A servo rotor of about 6.8 kg turns at 3,000 rpm and needs a place at each end where metal can be drilled away to balance it.
- Shaft seat: 36.04 across, shared with the rotor core. The shaft's shoulder can be placed to suit, with up to 8 mm between it and the core.
- Core and magnets beside it: 62.8 across the core, 70.8 over the magnets' bandage.
- The whole rotor is slid through a stator bore of 72.
- It must not carry the magnets' flux, and must stay tight on the steel shaft at 130 °C.
- Two per motor, 2,000 a year.

Aluminium 6061-T6 doesn't short the magnets and drills easily. A plain ring turned from bar is enough: 70 across, just under the bandage, so it can't touch the stator bore first, and 6 mm thick.

A 6 mm drill going 4 mm deep at a radius of 29 removes 0.3 g, or 9 g mm. Balance grade G2.5 allows this rotor about 54 g mm in all, so one hole is a fine enough step.

Aluminium grows more than steel, and that sets the fit. The bore is 35.95, 0.09 tight. At 130 °C the ring loses 36 × 11.5e-6 × 110 = 0.0455 mm of that, and half remains. Heated to 180 °C, it opens by 0.135 mm and slides on. The edges are chamfered by 0.5.

The part in CadQuery (millimetres):

```python
"""Balancing plate."""

import cadquery as cq

CORE_BORE = 36
BALANCE_D = 70
BALANCE_T = 6
CORE_TIGHT = 0.04
BALANCE_TIGHT = 0.09
EDGE = 0.5

CORE_SEAT_D = CORE_BORE + CORE_TIGHT
BALANCE_BORE = CORE_SEAT_D - BALANCE_TIGHT

plate = (
    cq.Workplane("XY")
    .circle(BALANCE_D / 2)
    .circle(BALANCE_BORE / 2)
    .extrude(BALANCE_T)
    .faces("<Z or >Z")
    .edges()
    .chamfer(EDGE)
)

result = plate
```
